A lithium battery pack of 1.75 kg, 56.6 mm across, slides in a sealed tube of 58 mm bore, and this piece on its end lets a finger draw it out and stows its leads, which leave the pack near its middle. Measured from the pack's end, the tube's cap begins at 42 mm and carries a sponge ring, 54 mm outside, 34 mm inside and 8 mm thick, that must be squeezed by a quarter to hold the pack still. Two leads 2.5 mm thick and 190 mm long lie coiled there and end in a plug 10 by 6 by 18 mm that has to come out by hand; 40 pieces are needed a year, for dry air.

The sponge should end up 6 mm thick, so the piece is 42 - 6 = 36 mm long. It is a cup as wide as the pack, with its floor bonded to the pack's end over nearly the whole face.

The rim turns inward to a mouth of 38 mm. That lip does two jobs: a finger hooks behind it to pull, and the sponge presses on it. The mouth also lets the plug and the coil out. Inside, 51.6 mm of width leaves room for the leads, which come through a 20 mm hole in the floor.

Walls, floor and lip are 2.5 mm thick, and the edges are rounded to 1 mm so that they don't chafe the leads.

The lip is an undercut, which powder printing forms without a core. PA12 also insulates, which matters next to a pack's leads.

The model, in OpenSCAD:

```openscad
// Pack handle. A cup; its floor, at z = 0, is bonded to the pack.

$fn = 96;

CELL_D = 18.6;
PACK_SLEEVE = 0.4;
PACK_D = 3 * CELL_D + 2 * PACK_SLEEVE;
// a finger hooks under its lip, and the pack's leads lie coiled in it
PACK_HANDLE_L = 36;
PACK_HANDLE_WALL = 2.5;
PACK_HANDLE_MOUTH = 38;
PACK_HANDLE_HOLE = 20;
PACK_HANDLE_FILLET = 1;

outside = PACK_D / 2;
inside = PACK_D / 2 - PACK_HANDLE_WALL;
lip = PACK_HANDLE_L - PACK_HANDLE_WALL;

// Rounds every corner of a profile, outer and inner, to radius r.
module rounded(r) {
    offset(r = r) offset(delta = -r)
        offset(r = -r) offset(delta = r)
            children();
}

// The face that is revolved about z, through points (radius, z).
module half_section() {
    polygon([
        [PACK_HANDLE_HOLE / 2, 0],
        [outside, 0],
        [outside, PACK_HANDLE_L],
        [PACK_HANDLE_MOUTH / 2, PACK_HANDLE_L],
        [PACK_HANDLE_MOUTH / 2, lip],
        [inside, lip],
        [inside, PACK_HANDLE_WALL],
        [PACK_HANDLE_HOLE / 2, PACK_HANDLE_WALL]
    ]);
}

module handle() {
    rotate_extrude()
        rounded(PACK_HANDLE_FILLET)
            half_section();
}

handle();
```
